The main casing of a robot joint: it ties output bearing, ring gear and motor stator to the fixed limb. Datum: the limb's face, z = 0, output forward.
- Limb: twelve M4 on 157 mm, first at 15°, into a shell (bore 150) behind z = -3.5. Four M2.5 from the front, heads sunk, hold the shell at x = ±12, y = ±76.5.
- Output bearing: 106 mm outside, z 0 to 8; its clamp ring has twelve M4 on 116 mm, same angles.
- Ring gear: flange 100.6 mm, z -2.5 to -5.5; barrel 83 mm, to -17.5; four 5 mm dowels on 92 mm take 365 N m; eight M3 from the rear.
- Stator: bore 108 mm, z -10.5 to -31.5, with a round tab; centred for a 0.5 mm air gap.
- Planets sweep 94.4 mm inside.
- Rear cover: spigot 96.47 mm, face at z = -34, six M2.5 on 102 mm.
- Sleeved motor leads pass outward at 90°, 15 mm wide in all. A sheet guard shuts their way from behind, at z = -5.5, on two M2 at x = ±17.3, y = 68.6.
- Light; 600 a year.

The main seats are concentric, so I turn it from thick 6061 tube and then mill and drill it. One piece keeps bearing seat, dowels and stator seat true to each other.

A 7 mm web carries the ring gear. Each dowel takes 365/(4 × 0.046) = 2 kN, about 90 MPa on its seat, which 6061-T6 bears. Their holes are vented.

The tube behind the web does two jobs. Its bore of 96.5 mm clears the planets by 1 mm a side, and its outside of 107.98 mm centres the stator, with a round keyway for the tab. Six flutes thin the wall to 3 mm, or 2 mm at the keyway, and leave a rib at each cover screw. The ribs centre the cover's spigot.

The plate is 3.5 mm thick at the rim. Eleven rear pockets leave a 2 mm skin between 5 mm ribs. In the twelfth place an 18 mm way lets the leads out.

The part in CadQuery (millimetres):

```python
"""Front housing."""

import math
import cadquery as cq

EDGE = 0.3  # broken edge
LEAD = 0.5  # lead-in
WIDE_PILOT = 0.06
FINE_BOND = 0.02
PITCH = {2: 0.4, 2.5: 0.45, 3: 0.5, 4: 0.7, 5: 0.8}
CLEAR = {2: 2.2, 2.5: 2.7, 3: 3.4, 4: 4.3}
POINT = 140  # drill point
REAM_STOCK, REAM_RUN_OUT = 0.2, 0.6
BODY_D = 170
PLATE_Z = -3.5
BOSS_D, BOSS_Z, BOSS_FOOT = 125, 6.5, 2.5
MOUNT_PCD = 157
MOUNT_COUNT = 12
MOUNT_START = 15
RIM_SCREWS = [(x, y) for y in (76.5, -76.5) for x in (12, -12)]
HEAD_BORE, HEAD_DEPTH = 4.8, 2.5  # counterbore for M2.5
SPIGOT_D, WEB_Z = 150, -5.5
RING_SEAT_D, RING_ROOM_D, RING_WEB_Z = 101, 84, -12.5
TUBE_BORE, TUBE_Z, TUBE_SHOULDER_D = 96.5, -34, 111
GEAR_ROOM_D, FLUTE_W, FLUTE_ARC = 102, 10, 44  # flutes in the tube leave a rib for each screw of the gear cover
POCKET_IN, POCKET_OUT, POCKET_Z, POCKET_R, RIB_W = 58, 73, -2, 4.5, 5
POCKETS = [a for a in range(0, 360, 360 // MOUNT_COUNT) if a != 90]
NOTCH_W, NOTCH_START, NOTCH_END = 18, 56.5, 79  # way for the motor's leads
KEY_AT, KEY_D = 57, 8  # round keyway for the stator
CROSS_OD = 106
OUTER_PCD = 116
OUTER_THREAD = 7
VENT_D = 2
RING_PCD = 92
RING_SCREWS = [a for a in range(0, 360, 30) if a % 90]
RING_DOWELS = 4
RING_DOWEL = 5
RING_DOWEL_DEPTH = 5.2
COVER_PCD, COVER_SCREWS, COVER_START, COVER_THREAD = 102, 6, 15, 7
STATOR_BORE = 108
INSULATOR_T = 0.5
STACK_Z = -11
STATOR_SEAT_D = STATOR_BORE - FINE_BOND
GUARD_FOOT_Y = 68.6
GUARD_THREAD = 3.1
GUARD_SCREWS = [(x, GUARD_FOOT_Y) for x in (17.3, -17.3)]


def polar(r, angle):
    return r * math.cos(math.radians(angle)), r * math.sin(math.radians(angle))


def front(z):
    return cq.Workplane("XY", origin=(0, 0, z))


def chamfered(corners):
    """The points of a half section. A corner is (diameter, z) or (diameter, z, chamfer)."""
    points = []
    for before, corner, after in zip(corners[-1:] + corners, corners, corners[1:] + corners[:1]):
        here = cq.Vector(corner[0] / 2, corner[1])
        ways = [(cq.Vector(c[0] / 2, c[1]) - here).normalized() * corner[2] for c in (before, after)] if len(corner) > 2 else [cq.Vector()]
        points += [((here + way).x, (here + way).y) for way in ways]
    return points


def turned(corners):
    return cq.Workplane("XZ").polyline(chamfered(corners)).close().revolve(360, (0, 0, 0), (0, 1, 0))


def point_length(d):
    return d / 2 / math.tan(math.radians(POINT / 2))


def plain_hole(d, depth, sink):
    """A hole down from z = 0, its mouth sunk at 90 degrees."""
    return turned([(0, 0), (sink, 0), (d, (d - sink) / 2), (d, -depth), (0, -depth)])


def tapped_hole(d, depth):
    """A blind thread; the core hole runs three pitches further."""
    core, drilled = d - PITCH[d], depth + 3 * PITCH[d]
    return turned([(0, 0), (d + EDGE, 0), (d, -EDGE / 2), (d, -depth), (core, -depth), (core, -drilled), (0, -drilled - point_length(core))])


def reamed_hole(d, depth):
    """A blind dowel hole; the drill runs a little further."""
    core, drilled = d - REAM_STOCK, depth + REAM_RUN_OUT
    return turned([(0, 0), (d + 2 * EDGE, 0), (d, -EDGE), (d, -depth), (core, -depth), (core, -drilled), (0, -drilled - point_length(core))])


def upward(tool):
    return tool.rotate((0, 0, 0), (1, 0, 0), 180)


def at(places, tool):
    """The tool at each point of a workplane."""
    return places.eachpoint(lambda loc: tool.val().moved(loc), True)


def sector(inner, outer, count, rib, corner):
    """One of count openings between parallel ribs, about +x."""
    inner_angle, outer_angle = [180 / count - math.degrees(math.asin(rib / 2 / r)) for r in (inner, outer)]
    return (
        front(WEB_Z)
        .moveTo(*polar(inner, -inner_angle))
        .lineTo(*polar(outer, -outer_angle))
        .threePointArc((outer, 0), polar(outer, outer_angle))
        .lineTo(*polar(inner, inner_angle))
        .threePointArc((inner, 0), polar(inner, -inner_angle))
        .close()
        .extrude(POCKET_Z - WEB_Z)
        .edges("|Z")
        .fillet(corner)
    )


STATOR_SEAT_Z = STACK_Z + INSULATOR_T
FRONT_HOUSING = [
    (CROSS_OD, BOSS_Z, LEAD), (BOSS_D, BOSS_Z, EDGE), (BOSS_D, BOSS_FOOT), (BOSS_D + 2 * BOSS_FOOT, 0), (BODY_D, 0, EDGE), (BODY_D, PLATE_Z, EDGE),
    (SPIGOT_D - WIDE_PILOT, PLATE_Z), (SPIGOT_D - WIDE_PILOT, WEB_Z, EDGE), (TUBE_SHOULDER_D, WEB_Z), (TUBE_SHOULDER_D, STATOR_SEAT_Z),
    (STATOR_SEAT_D, STATOR_SEAT_Z), (STATOR_SEAT_D, TUBE_Z, LEAD), (TUBE_BORE, TUBE_Z, LEAD), (TUBE_BORE, RING_WEB_Z),
    (RING_ROOM_D, RING_WEB_Z, EDGE), (RING_ROOM_D, WEB_Z, LEAD), (RING_SEAT_D, WEB_Z), (RING_SEAT_D, 0, EDGE), (CROSS_OD, 0)]


def lead_notch():
    return (
        front(WEB_Z)
        .center(0, (NOTCH_START + NOTCH_END) / 2)
        .rect(NOTCH_W, NOTCH_END - NOTCH_START)
        .extrude(POCKET_Z - WEB_Z)
        .edges("|Z")
        .fillet(POCKET_R)
    )


def tube_flute():
    start = COVER_START + (360 / COVER_SCREWS - FLUTE_ARC) / 2
    middle, end = start + FLUTE_ARC / 2, start + FLUTE_ARC
    outer = GEAR_ROOM_D / 2
    inner = outer - FLUTE_W
    return (
        cq.Workplane("XY")
        .moveTo(*polar(outer, start))
        .threePointArc(polar(outer, middle), polar(outer, end))
        .tangentArcPoint(polar(inner, end), relative=False)
        .threePointArc(polar(inner, middle), polar(inner, start))
        .tangentArcPoint(polar(outer, start), relative=False)
        .close()
        .extrude(RING_WEB_Z - TUBE_Z)
    )


part = turned(FRONT_HOUSING)

pocket = sector(POCKET_IN, POCKET_OUT, MOUNT_COUNT, RIB_W, POCKET_R)
for a in POCKETS:
    part = part.cut(pocket.rotate((0, 0, 0), (0, 0, 1), a))
part = part.cut(lead_notch())

part = part.cut(at(front(TUBE_Z).polarArray(0, 0, 360, COVER_SCREWS), tube_flute()))
part = part.cut(front(TUBE_Z).center(0, -KEY_AT).circle(KEY_D / 2).extrude(STATOR_SEAT_Z - TUBE_Z))

# the limb's M4 screws pass into the shell
part = part.cut(at(front(0).polarArray(MOUNT_PCD / 2, MOUNT_START, 360, MOUNT_COUNT), plain_hole(CLEAR[4], -PLATE_Z, CLEAR[4] + EDGE)))
part = part.copyWorkplane(front(0)).pushPoints(RIM_SCREWS).cboreHole(CLEAR[2.5], HEAD_BORE, HEAD_DEPTH, -PLATE_Z)
part = part.cut(at(front(BOSS_Z).polarArray(OUTER_PCD / 2, MOUNT_START, 360, MOUNT_COUNT), tapped_hole(4, OUTER_THREAD)))

ring_screws = front(WEB_Z).pushPoints([polar(RING_PCD / 2, a) for a in RING_SCREWS])
part = part.cut(at(ring_screws, plain_hole(CLEAR[3], WEB_Z - RING_WEB_Z, CLEAR[3] + EDGE)))
ring_dowels = front(WEB_Z).polarArray(RING_PCD / 2, 0, 360, RING_DOWELS)
part = part.cut(at(ring_dowels, reamed_hole(RING_DOWEL, RING_DOWEL_DEPTH)))
part = part.cut(ring_dowels.circle(VENT_D / 2).extrude(RING_WEB_Z - WEB_Z))

part = part.cut(at(front(WEB_Z).pushPoints(GUARD_SCREWS), upward(tapped_hole(2, GUARD_THREAD))))
part = part.cut(at(front(TUBE_Z).polarArray(COVER_PCD / 2, COVER_START, 360, COVER_SCREWS), upward(tapped_hole(2.5, COVER_THREAD))))

result = part
```
